- Job: in a robot vacuum's dirt bin, hold a foam pre-filter against the pleated filter and press that filter on its gasket, even when the bin is tipped out.
- Datum: centre of the filter's dirty face; x across, y up the wall, z into the bin. The wall leans 6° from vertical.
- Filter: 90 x 51 mm. Foam: 85 x 46 x 4 mm, lying on the filter.
- Two upright rails of the bin face the filter, covering x = 41.2 to 45.2 on each side. Their faces stand at z = 6.4 at y = -25.5 and at z = 11.9 at y = +22.3, where the rails end.
- Side guides at x = ±45.2.
- The gasket pushes back with up to 14 N.
- Fitted and removed upward by hand, without tools; dusty air passes through.
- 200,000 a year.

The gap between filter and rails narrows downward, from 11.9 to 6.4 mm, so the holder can be its own wedge. Two ribs at x = ±43.4, in line with the rails, rise about 0.8 mm above the cage at the foot and 6.3 mm at the head. Their faces lie parallel to the rails, so pushing the holder down tightens it evenly on the gasket.

The cage is 90 x 51 mm like the filter, so it presses on the filter's frame. A pocket 4 mm deep, 0.2 mm larger than the foam, opens toward the filter. Eight windows with 1.6 mm bars leave over three quarters of the foam open to the air.

A tab 24 mm wide stands 7 mm out at the top for a finger. ABS is stiff enough for 14 N, and everything draws along z, so a plain two-plate injection mould makes it without slides.

The part in CadQuery (millimetres):

```python
"""Filter holder."""

import math
import cadquery as cq


def tan(degrees):
    return math.tan(math.radians(degrees))


WALL = 2
THIN = 1.6
DRAFT = 1
FINE_DRAFT = 0.6
LEAN = 6
FILTER_W = 90
FILTER_H = 51
SPONGE_T = 4

SPONGE_W, SPONGE_H = FILTER_W - 5, FILTER_H - 5
CAGE_T = SPONGE_T + 1.8
WEDGE = 0.6
WEDGE_X = FILTER_W / 2 - 1.6


def make_filter_holder():
    """A cage for the sponge, open toward the filter; y runs up the wall."""
    w, h, rise = SPONGE_W - 4, SPONGE_H - 2, FILTER_H * tan(LEAN + FINE_DRAFT)
    wedge = [(-FILTER_H / 2, 1), (FILTER_H / 2, 1), (FILTER_H / 2, CAGE_T + WEDGE + rise), (-FILTER_H / 2, CAGE_T + WEDGE)]

    outline = cq.Sketch().rect(FILTER_W, FILTER_H).vertices().fillet(2)
    holder = cq.Workplane("XY").placeSketch(outline).extrude(CAGE_T, taper=DRAFT)

    for x in (WEDGE_X, -WEDGE_X):
        rib = (
            cq.Workplane("XY", origin=(x, 0, CAGE_T - 1))
            .rect(THIN, FILTER_H - 4)
            .extrude(1 + WEDGE + rise, taper=FINE_DRAFT)
        )
        lean = cq.Workplane("YZ", origin=(x - WALL, 0, 0)).polyline(wedge).close().extrude(2 * WALL)
        holder = holder.union(rib.intersect(lean))

    # finger tab
    tab = (
        cq.Workplane("XY", origin=(0, FILTER_H / 2 - 1.4, CAGE_T - 1))
        .rect(24, THIN)
        .extrude(8, taper=DRAFT)
    )
    holder = holder.union(tab)

    sponge = cq.Sketch().rect(SPONGE_W + 0.2, SPONGE_H + 0.2).vertices().fillet(SHEET_R - 0.5)
    holder = holder.cut(cq.Workplane("XY").placeSketch(sponge).extrude(SPONGE_T, taper=FINE_DRAFT))

    windows = (
        cq.Sketch()
        .rarray(w / 4, h / 2, 4, 2)
        .rect(w / 4 - THIN, h / 2 - THIN)
        .reset()
        .vertices()
        .fillet(1)
    )
    top = cq.Plane(origin=(0, 0, CAGE_T), xDir=(1, 0, 0), normal=(0, 0, -1))
    return holder.cut(
        cq.Workplane(top)
        .placeSketch(windows)
        .extrude(CAGE_T - (SPONGE_T - 0.5), taper=DRAFT)
    )


SHEET_R = 2

result = make_filter_holder()
```
